A polishing carriage drives itself along a beam by a pinion, and this toothed part is what it pulls on.

- Pinion: module 3, 24 teeth, 20 degrees, upright. Its axis lies 33 mm outside the beam flange's rear edge, and its 30 mm face begins 5 mm above the flange.
- Travel of the pinion: 2600 mm.
- Tooth force: 3.9 kN in service, 5.8 kN at the peak.
- The flange has six M6 threads, 500 mm apart and centred on the travel, 19 mm in from its rear edge.
- Guide rollers pass 40 mm in from that edge, from 18 mm above the flange upward. Nothing may stand in their way.
- Oil and some slurry get on the teeth.
- 60 machines a year, one in each.

C45 bar of 30 x 30 has teeth milled along one side and lies on the flange with its teeth facing outward. Its tips are flush with the flange's edge and its back is 30 mm in, which clears the guide rollers by 10 mm.

289 teeth make it 2724 mm long, 62 mm more than the travel at each end, so the pinion never meets a partial tooth. One length avoids a joint whose pitch would have to be set.

The pinion covers 25 mm of the 30 mm face. At the peak, Lewis bending is 5800 / (25 x 3 x 0.48) = 161 MPa, well under the yield of C45.

Six M6 screws go down through the body, 11 mm from the back and below the tooth roots, which lie at 23.25. Their heads are countersunk, so the top stays flat under the carriage. At the peak each screw's share is about 1 kN.

The model, in CadQuery:

```python
"""Beam rack, drawn with its back on z = 0 and its teeth up. On the beam the teeth face outward, and the face at -y is the top."""

import math
import cadquery as cq

CLEAR = {4: 4.5, 5: 5.5, 6: 6.6, 8: 9, 10: 11, 12: 13.5, 16: 17.5, 20: 22}  # ISO 273 medium
SINK = 0.3  # countersunk heads lie this far under the face


def row(pitch, count):
    """Evenly spaced places about zero."""
    return [(k - (count - 1) / 2) * pitch for k in range(count)]


MODULE = 3
BACKLASH = 0.15
RACK_W = 30
RACK_H = 30
TOOTH_PITCH = math.pi * MODULE
BEAM_RACK_TEETH = 289
BEAM_RACK_X, BEAM_RACK_BACK = row(500, 6), 11


def countersink(body, m, points, sink=SINK):
    """Clearance holes for ISO 10642 screws, through from the face at -y."""
    mouth = 1.12 * m + sink
    return (
        body.faces("<Y")
        .workplane(origin=(0, 0, 0))
        .pushPoints(points)
        .cskHole(CLEAR[m], 2 * mouth, 90)
    )


def rack_outline(count):
    """The outline of a rack along x, with a gap in the middle."""
    slope, gap, end = math.tan(math.radians(20)), (TOOTH_PITCH / 2 + BACKLASH) / 2, count * TOOTH_PITCH / 2
    mouth, floor, low = gap + MODULE * slope, gap - 1.25 * MODULE * slope, RACK_H - 2.25 * MODULE
    teeth = [p for x in row(TOOTH_PITCH, count) for p in ((x - mouth, RACK_H), (x - floor, low), (x + floor, low), (x + mouth, RACK_H))]
    return [(end, RACK_H), (end, 0), (-end, 0), (-end, RACK_H), *teeth]


rack = cq.Workplane("XZ").polyline(rack_outline(BEAM_RACK_TEETH)).close().extrude(RACK_W / 2, both=True)
rack = countersink(rack, 6, [(x, BEAM_RACK_BACK) for x in BEAM_RACK_X])

result = rack
```
